- Two of these, welded upright on a base plate, hold a grapple on the pins of a mini excavator.
- Datum: the plate's top face at its middle; x runs along the ear.
- Pins: 35 mm, at x = −125 and 75 mm, both 58 mm up. They pass through both ears and must line up.
- Each pin has a flag, locked by an M12 screw 55 mm from the pin's centre, towards the other pin and 15° below the line between them.
- Heads of the plate's bolts begin at x = ±174 mm, right beside the ear's line.
- Worst load on one ear: 100 kN up or down, possibly all on one pin.
- Pins are changed often, outdoors and in dirt.
- 600 a year.

The ear passes up to 100 kN from a pin into a weld. It is 20 mm S355 plate, cut to outline and zinc plated after welding. The pin bores are finished with both ears in place, so that they line up, and are masked from the zinc. They are drawn at 35.3 mm and finished to between 35.2 and 35.4 mm: the pins' own 35 mm would leave no play for pins that are changed in dirt.

Each bore sits in a lobe of 40 mm radius, which leaves at least 22.3 mm of steel round it. With everything on one pin, the bore bears 100,000 / (35 × 20) = 143 MPa and the steel beside it sees 100,000 / (2 × 22.3 × 20) = 112 MPa.

Between the lobes the top edge dips in a 160 mm arc that runs smoothly into both, so no notch lies between the pins. The foot is 336 mm long, which spreads the load along the weld and ends 6 mm short of the bolt heads. Two M12 holes take the flags' screws.

The model, in OpenSCAD:

```openscad
// Adapter ear.

$fn = 96;

function polar(r, angle, about = [0, 0]) = about + r * [cos(angle), sin(angle)];

// points along an arc, without its end point
function arc(r, from, to, about) =
    [for (i = [0 : $fn - 1]) polar(r, from + (to - from) * i / $fn, about)];

EAR_T = 20;
// side view
EAR_FOOT = 168;
EAR_NOSE = [-153, 22];
EAR_TAIL = 20;
LOBE_R = 40;
ARM_PINS = [[-125, 58], [75, 58]];  // for the excavator's 35 mm bucket pins, 200 apart
ARM_PIN_D = 35;
ARM_PIN_PLAY = 0.3;  // for pins changed in dirt; the bores are finished to between 35.2 and 35.4
FLAG_TAPS = [polar(55, -15, ARM_PINS[0]), polar(55, 195, ARM_PINS[1])];  // M12, for the screws that lock those pins by their flags

front = ARM_PINS[0];
rear = ARM_PINS[1];
pin_span = rear[0] - front[0];
saddle = polar(pin_span, 120, rear);  // centre of the hollow between the lobes

module ear_outline() {
    polygon(concat(
        [[-EAR_FOOT, 0], [EAR_FOOT, 0], [EAR_FOOT, EAR_TAIL]],
        arc(LOBE_R, 45, 120, rear),
        arc(pin_span - LOBE_R, -60, -120, saddle),
        arc(LOBE_R, 60, 215, front),
        [polar(LOBE_R, 215, front), EAR_NOSE, [-EAR_FOOT, 5]]
    ));
}

linear_extrude(height = EAR_T)
    difference() {
        ear_outline();
        for (p = ARM_PINS)
            translate(p) circle(d = ARM_PIN_D + ARM_PIN_PLAY);
        for (p = FLAG_TAPS)
            translate(p) circle(d = 12);
    }
```
